- Spreads the load of a rail support onto a concrete floor and anchors it.
- Datum: the face of the 50 mm cross tie, which lies on the floor and is joined to this part; the stay's middle plane is the centre line.
- An upright stay, 6 mm thick, stands on the centre line from 11 to 240 mm. A 5 mm arm plate crosses it at 0 to 5 mm.
- The stay brings 9 kN along the lane, in either direction, at 237 mm above the floor.
- The installer uses 12 mm concrete screws, loaded to 6 kN each at most, and needs to reach them from above on both sides of the stay.
- Yearly need: 1,200.

The push tips the foot with 9 kN × 0.237 m = 2.1 kN m, in either direction, so there must be screws near both ends.

I use a plate 250 mm long with two pairs of holes, 39.5 and 224.5 mm from the tie. Tipping about the far edge, the near pair works at 210 mm: 2.1 / 0.21 / 2 = 5 kN a screw. The other way it is slightly less. The holes are 15 mm, for some freedom on site, and stand 35 mm either side of the centre line, so a tool passes the stay.

Each screw bends the plate over the 32 mm between itself and the stay. About 58 mm of width resists at the outer pair, so 10 mm of S235 sees some 160 MPa; 8 mm would pass the yield of 235. The outline and holes are laser cut, the outer corners are rounded by 10 mm, and the plate is welded to its neighbours.

The part in FreeCAD (millimetres):

```python
"""Foot plate. Lies on the floor under an arm and its stay; y = 0 is the tie's face."""

import FreeCAD as App
import Part
from FreeCAD import Vector

SOLE_SIZE = (110, 250, 10)
ANCHOR_HOLE, ANCHOR_GRID, ANCHOR_Y = 15, (70, 185), 132  # for four concrete screws 12 x 90, set on site; 5 kN on each
SIDES = (-1, 1)
CORNERS = [(sx, sy) for sy in SIDES for sx in SIDES]


def grid(across, along, middle=(0, 0)):
    return [(middle[0] + sx * across / 2, middle[1] + sy * along / 2) for sx, sy in CORNERS]


width, length, thickness = SOLE_SIZE
sole = Part.makeBox(width, length, thickness, Vector(-width / 2, 0, 0))

# the two upright edges at the far end
far_corners = [
    e for e in sole.Edges
    if abs(e.CenterOfMass.y - length) < 0.01 and abs(abs(e.CenterOfMass.x) - width / 2) < 0.01
]
sole = sole.makeFillet(10, far_corners)

holes = [
    Part.makeCylinder(ANCHOR_HOLE / 2, thickness + 2, Vector(x, y, -1))
    for x, y in grid(*ANCHOR_GRID, (0, ANCHOR_Y))
]
sole = sole.cut(holes)

result = sole
Part.show(result)
```
